A plug-in rectifier is levered in and out of its shelf by its hinged front, whose frame is wanted here. Take the hinge axis at the unit's centre as datum, left as seen from the front. The hinge is two 4 mm shoulders, 2 mm long, starting 40.25 mm to each side.

With the unit home, a fixed steel bar lies 14 to 18 mm behind the axis and 7.6 to 8.8 mm above it, 41.25 mm left. Opening 30 degrees must move the unit out 5.2 mm against 60 N, with the hand about 80 mm below the axis and under 40 N. Ledges in the case, 14.2 mm below the axis and reaching 30 mm back, can stop the swing. A latch button 24 mm wide turns on a 2.5 mm pin, 27 mm left, 11.5 mm ahead and 78.8 mm below. Its spring, 5.2 mm across in 0.5 mm wire, bears on the frame 27 mm left and 71 mm below. Three front covers, with seven screws, and three 3 mm lamps need holes. Units are 88 mm apart. 8,000 a year.

The bar is close to the hinge and the hand far from it, so the frame itself can be the lever. The left cheek grows into a fork: its front shoulder pushes on the bar to drive the unit out, and its rear toe draws it home. With the door fully open the fork presses with 69 N, 17 mm from the axis, which asks about 15 N of the hand.

That calls for steel. In 1.5 mm DC01, the tapering front prong is 5.9 mm wide at its worst place, 6.2 mm below the contact, and sees 69 x 6.2 / 8.7 = 49 MPa.

Both cheeks run back into tails with rounded ends, which meet the ledges at 30 degrees. The frame is 84 mm wide, 4 mm less than the spacing. Two folded lugs hold the latch pin, with 0.4 mm beside the button, and a small drawn collar seats the latch's spring. At 8,000 a year a progressive die makes all this from one strip. The door is tumbled, because hands touch it, and nickel plated.

CAD program (FreeCAD, mm):

```python
"""Door. The steel frame behind a rectifier's front; it swings out on two screws, levers the rectifier in and out, and is the pull handle.
x runs to the rear, y to the left and z up; the hinge axis lies at x = 1, z = 103."""

import FreeCAD as App
import Part
from FreeCAD import Vector
from math import cos, radians, sin

T = 1.2
T_DOOR = 1.5
ROOF_Z = 110.6
ROOF_FRONT = 15
UNIT_FRONT = -1.3
DOOR_X, DOOR_HALF, DOOR_FOOT, DOOR_CHEEK, DOOR_TOP, DOOR_SWING = -6, 42, 29, 44, 110.5, 30
DOOR_BACK = DOOR_X + T_DOOR
TAIL = 26
TAIL_ROOT = 16
TAIL_R = 2.5
PIVOT_X, PIVOT_Z, PIVOT_D = 1, 103, 4
CAM_BAR = 4
CAM_PLAY = 0.3
FORK_H, EJECT = 18.3, 5.2  # the fork's tips above the pivot, and how far the open door has levered the rectifier out
BEZEL_SCREWS, HANDLE_SCREWS, APRON_SCREWS = ((-28, 88), (28, 88)), ((-28, 66), (28, 66)), ((-34, 34), (-14, 34), (6, 34))
DOOR_SCREWS = (*BEZEL_SCREWS, *HANDLE_SCREWS, *APRON_SCREWS)
LAMPS_Y, LAMP_Z, LAMP_D = (19, 27, 35), 78, 3
BUTTON_Y = 27
BUTTON_W = 24
PIN_X = -10.5
PIN_Z = 24.2
PIN_D = 2.5
TONGUE_Z = 21
SPRING_Z = 32
COLLAR_D = 2.4

X, Y, Z = Vector(1, 0, 0), Vector(0, 1, 0), Vector(0, 0, 1)


def edges(shape, axis, test):
    """Straight edges of shape along axis whose midpoint passes test."""
    return [
        e for e in shape.Edges
        if isinstance(e.Curve, Part.Line) and abs(e.Curve.Direction.dot(axis)) > 0.999 and test(e.CenterOfMass)
    ]


def channel(end, back, y0, y1, lo, hi, t):
    """Sheet bent to a U: the web's outer face is at x = back, and the cheeks run from it to x = end."""
    inward = t if end > back else -t

    def block(x, ya, yb, radius):
        box = Part.makeBox(abs(end - x), yb - ya, hi - lo, Vector(min(x, end), ya, lo))
        return box.makeFillet(radius, edges(box, Z, lambda c: abs(c.x - x) < 0.01))

    return block(back, y0, y1, 2 * t).cut(block(back + inward, y0 + t, y1 - t, t))


def plate(points, thickness):
    """Flat sheet with corners at points, extruded by the vector thickness."""
    return Part.Face(Part.makePolygon(points + points[:1])).extrude(thickness)


def rods(x, places, d, length):
    """Round pins or holes along x, at places (y, z)."""
    return [Part.makeCylinder(d / 2, length, Vector(x, y, z), X) for y, z in places]


t, top = T_DOOR, PIVOT_Z + 4
web, a = DOOR_HALF - 2 * t, radians(DOOR_SWING)
shoulder = PIVOT_X + (ROOF_FRONT + EJECT - PIVOT_X) * cos(a) - (ROOF_Z + T - PIVOT_Z) * sin(a)
toe, tip = ROOF_FRONT + CAM_BAR + CAM_PLAY, PIVOT_Z + FORK_H
y0, y1 = BUTTON_Y - BUTTON_W / 2 - 0.4 - t, BUTTON_Y + BUTTON_W / 2 + 0.4 + t

cheeks = channel(PIVOT_X + 4, DOOR_X, -DOOR_HALF, DOOR_HALF, DOOR_CHEEK, top, t)
cheeks = cheeks.makeFillet(
    2.5, edges(cheeks, Y, lambda c: c.x > PIVOT_X + 4 - 0.01 and c.z < DOOR_CHEEK + 0.01)
)

# latch lugs
lugs = channel(PIN_X - 3, DOOR_BACK, y0, y1, TONGUE_Z, 2 * PIN_Z - TONGUE_Z, t)
lugs = lugs.makeFillet(2.5, edges(lugs, Y, lambda c: c.x < PIN_X - 3 + 0.01))

skirt = channel(UNIT_FRONT - 0.4, DOOR_X, -DOOR_HALF, DOOR_HALF, DOOR_FOOT, DOOR_CHEEK + 3, t)

# tails that stop the open door on the case's ledges
tail_top = Vector(PIVOT_X + TAIL, DOOR_HALF, top)
tail_low = Vector(PIVOT_X + TAIL, DOOR_HALF, top - 2 * TAIL_R)
tail_end = Vector(PIVOT_X + TAIL + TAIL_R, DOOR_HALF, top - TAIL_R)
outline = Part.Wire([
    Part.makePolygon([
        tail_top, Vector(PIVOT_X, DOOR_HALF, top), Vector(PIVOT_X, DOOR_HALF, top - TAIL_ROOT), tail_low
    ]),
    Part.Arc(tail_low, tail_end, tail_top).toShape(),
])
tail = Part.Face(outline).extrude(Vector(0, -t, 0))

# the shoulder pushes the rectifier out and the toe draws it home
fork = plate(
    [Vector(x, DOOR_HALF, z) for x, z in (
        (PIVOT_X + 3, top), (PIVOT_X + TAIL, top), (toe + 2.5, tip), (toe, tip), (toe, top + 1),
        (shoulder, top + 1), (shoulder, tip), (shoulder - 2.5, tip))],
    Vector(0, -t, 0),
)
fork = fork.makeFillet(1, edges(fork, Y, lambda c: abs(c.z - top - 1) < 0.01))

face = plate(
    [Vector(DOOR_X, y, z) for y, z in (
        (-web, DOOR_TOP), (-web, DOOR_FOOT), (y0 + 2 * t, DOOR_FOOT), (y0 + 2 * t, TONGUE_Z),
        (y1 - 2 * t, TONGUE_Z), (y1 - 2 * t, DOOR_FOOT), (web, DOOR_FOOT), (web, DOOR_TOP))],
    Vector(t, 0, 0),
)
face = face.makeFillet(
    1, edges(face, X, lambda c: abs(c.z - DOOR_FOOT) < 0.01 and abs(c.y) < web - 0.01)
)
tabs = [Part.makeBox(t, 4, 3, Vector(DOOR_X, y - 2, DOOR_TOP - 1.5)) for y in (-32, 32)]

door = cheeks.fuse([skirt, tail, tail.mirror(Vector(0, 0, 0), Y), fork, face, *tabs, lugs])
door = door.cut(rods(DOOR_X, DOOR_SCREWS, 3.2, t))
door = door.cut(rods(DOOR_X, [(y, LAMP_Z) for y in LAMPS_Y], LAMP_D, t))
door = door.fuse(rods(DOOR_X - 1, [(BUTTON_Y, SPRING_Z)], COLLAR_D + t, 1))  # a drawn collar seats the spring
door = door.cut(rods(DOOR_X - 1, [(BUTTON_Y, SPRING_Z)], COLLAR_D, t + 1))
for x, z, d in ((PIVOT_X, PIVOT_Z, PIVOT_D), (PIN_X, PIN_Z, PIN_D)):
    door = door.cut(Part.makeCylinder(d / 2 + 0.1, 2 * DOOR_HALF, Vector(x, -DOOR_HALF, z), Y))

result = door.removeSplitter()
Part.show(result)
```
